- Upper half of the pod at a drone arm's end. It holds the motor and, with a lower housing, clamps the arm tube.
- Datum: where the rotor's upright axis crosses the tube's axis; x outward, z up.
- Tube: 30 mm outside and 27 mm inside, ending at x = -52, with a 4.1 mm hole in its top at x = -84.5 for setting the rotor upright. Wires run out of its end to the motor's controller in the lower housing.
- Lower housing: meets this part at z = 0. M3 threads at x = -89 and -80, y = ±21; M3 screws come up at (23, ±22). Its lamp bay, 40 mm wide and open on top, reaches x = 48; this part covers it.
- Motor carrier: 39 mm flange seated at z = 10, 23.7 mm spigot below it, four M3 threads on a 32 mm circle.
- Three motor leads pass down at y = -25.
- A 70 mm ring turns above z = 11.5.
- Load: 110 N up and 3 N m about the rotor's axis.
- Rain, fertiliser mist, heat from the motor.
- 18,000 a year.

At 18,000 a year a shape with a half bore, a thin roof, bosses and ribs suits die casting. A380 also carries the motor's heat away. Seven screw holes are drilled in a jig, three of them tapped, and the part is painted.

The tube's seat runs from x = -95 to a shoulder at -52, 43 mm long. The thrust acts 73.5 mm from its middle: 110 x 73.5 / 43 gives a couple of about 190 N at the seat's ends. The thrust itself adds 55 N at the outer end and takes 55 N off at the inner one, so they bear about 243 N and 133 N. The parting face is cut back 0.5 mm along the seat, so the four screws squeeze the tube before the halves can meet. An M4 screw in a tall boss enters the tube's hole and stops the pod turning on the arm.

The round deck is 74 mm across with a 2.5 mm roof. Its top is at z = 10, which leaves 1.5 mm under the turning ring. A 24 mm hole takes the carrier's spigot, and a 20 x 7 mm slot passes the leads. Seven ribs cross the neck.

CAD program (build123d, mm):

```python
"""Motor mount."""

from functools import cache
from math import cos, radians, sin, tan
from build123d import *

DRAFT = 1
M3_CLEAR = 3.4
TUBE_D = 30
POD_R = 37
POD_TOP = 10
POD_WALL = 2.5
NECK_FROM = -95
TUBE_STOP = -52
CLAMP_SCREWS = [(x, y) for x in (-89, -80) for y in (-21, 21)]
CLAMP_TOP, CLAMP_GAP = 6, 0.5
KEY_X, KEY_TOP = -84.5, 20.5  # a screw enters the tube and sets the rotor's axis upright
NOSE_SCREWS = [(23, -22), (23, 22)]
POT_TOP = -10
LAMP_X = 38
LEAD_SLOT_Y = 25
CARRIER_PCD = 32
STATOR_BORE = 24
ADD, CUT = Mode.ADD, Mode.SUBTRACT
ON_BASE = (Align.CENTER, Align.CENTER, Align.MIN)


def polygon(points, plane=Plane.XY, r=0, grow=0):
    anticlockwise = sum(a[0] * b[1] - a[1] * b[0] for a, b in zip(points, [*points[1:], points[0]])) > 0
    with BuildSketch(plane) as sketch:
        Polygon(*(points if anticlockwise else points[::-1]), align=None)
        if grow:
            offset(amount=grow, kind=Kind.INTERSECTION)
        if r:
            fillet(sketch.vertices(), r)
    return sketch.sketch


def oblong(w, h, r=0, at=(0, 0), plane=Plane.XY):
    with BuildSketch(plane) as sketch:
        with Locations(at):
            if 2 * r >= min(w, h):
                SlotOverall(max(w, h), min(w, h), rotation=90 * (h > w))
            elif r:
                RectangleRounded(w, h, r)
            else:
                Rectangle(w, h)
    return sketch.sketch


def polar(r, angle):
    return r * cos(radians(angle)), r * sin(radians(angle))


def circle_of(d, count=4, start=45):
    return [polar(d / 2, start + k * 360 / count) for k in range(count)]


def posts(d, places, z0, z1, mode=ADD, draft=0):
    """Upright bosses or holes from z0 to z1."""
    with Locations(*(Plane((x, y, z0), z_dir=(0, 0, z1 - z0)) for x, y in places)):
        if draft:
            Cone(d / 2, d / 2 - abs(z1 - z0) * tan(radians(draft)), abs(z1 - z0), align=ON_BASE, mode=mode)
        else:
            Cylinder(d / 2, abs(z1 - z0), align=ON_BASE, mode=mode)


def disc(d, z0, z1, mode=ADD, draft=0):
    posts(d, [(0, 0)], z0, z1, mode, draft)


def turned(profile, mode=ADD):
    """Revolves (radius, z) about z."""
    revolve(polygon(profile, Plane.XZ), Axis.Z, mode=mode)


def spindle(profile, mode=ADD):
    """Revolves (x, radius) about x."""
    revolve(polygon(profile), Axis.X, mode=mode)


def drafted(sketch, *heights, mode=ADD, draft=DRAFT):
    """Extrudes a sketch to each height, narrowing by the draft."""
    face = sketch.face()
    for height in heights:
        base = Plane(face.center(), z_dir=face.normal_at() * height)
        prism = extrude(face, abs(height), base.z_dir, mode=Mode.PRIVATE).solid()
        add(prism.draft(prism.faces().filter_by(base, reverse=True), base, draft), mode=mode)


def pod_half(way, height):
    """Neck, clamp ears and cooling ribs, above (1) or below (-1) the tube's axis."""
    r = TUBE_D / 2 + POD_WALL
    spindle([(NECK_FROM - 0.6, 0), (NECK_FROM, r), (TUBE_STOP - 3, r), (-POD_R - 0.6, r + 0.2), (-POD_R, 0)])
    split(bisect_by=Plane.XY, keep=Keep.TOP if way > 0 else Keep.BOTTOM)
    drafted(oblong(68, 39, 2, (-60, 0)), way * 3, draft=2)
    drafted(oblong(17, 36, 2, (-33.5, 0)), way * min(height - 0.5, 13), draft=2)
    for y in {y for _, y in CLAMP_SCREWS}:
        drafted(oblong(18, 12, 4, (sum(x for x, _ in CLAMP_SCREWS) / 4, y * 0.93)), way * (CLAMP_TOP + (way < 0)), draft=2)
    for k in range(7):
        drafted(oblong(2, 38, 0, (-72.5 + 4.4 * k, 0)), way * 10, draft=2)
    turned([(0, 0), (POD_R, 0), (POD_R - height * 0.035, way * (height - 1)), (POD_R - height * 0.035 - 1, way * height), (0, way * height)])


def pod_hollow(way, height):
    """Tube seat, cable way and room of a pod half, and the gap that lets the clamp close."""
    r, room = TUBE_D / 2, height - POD_WALL
    spindle([(NECK_FROM - 1, 0), (NECK_FROM - 1, r), (TUBE_STOP, r), (TUBE_STOP + 0.1, r - 1.5), (-41, r - 1.5), (-40, 0)], CUT)
    drafted(oblong(20, 24, 0, (-35, 0)), way * min(room - 0.5, -POT_TOP), mode=CUT, draft=3)
    turned([(0, 0), (POD_R - POD_WALL, 0), (POD_R - POD_WALL - room * 0.05, way * (room - 1)), (POD_R - POD_WALL - room * 0.05 - 1, way * room), (0, way * room)], CUT)
    extrude(oblong(2 * (TUBE_STOP - 1 - NECK_FROM), 60, 0, (NECK_FROM, 0)), CLAMP_GAP, both=True, mode=CUT)


@cache
def make_motor_mount(drilled=True):
    with BuildPart() as mount:
        pod_half(1, POD_TOP)
        drafted(oblong(22, 40, 4, (LAMP_X - 1, 0)), POD_WALL, draft=2)
        posts(9, [(KEY_X, 0)], POD_TOP, KEY_TOP, draft=2)
        pod_hollow(1, POD_TOP)
        posts(7.6, NOSE_SCREWS, POD_TOP - POD_WALL, 0, draft=2)
        disc(STATOR_BORE, 0, POD_TOP, CUT)
        extrude(oblong(20, 7, 3.5, (0, -LEAD_SLOT_Y)), POD_TOP, mode=CUT)
        posts(M3_CLEAR, circle_of(CARRIER_PCD), 0, POD_TOP, CUT)
        if drilled:
            posts(M3_CLEAR, CLAMP_SCREWS, 0, CLAMP_TOP, CUT)
            posts(3, NOSE_SCREWS, 0, POD_TOP, CUT)
            posts(4, [(KEY_X, 0)], POD_TOP, KEY_TOP, CUT)
    return mount.part


result = make_motor_mount()
```
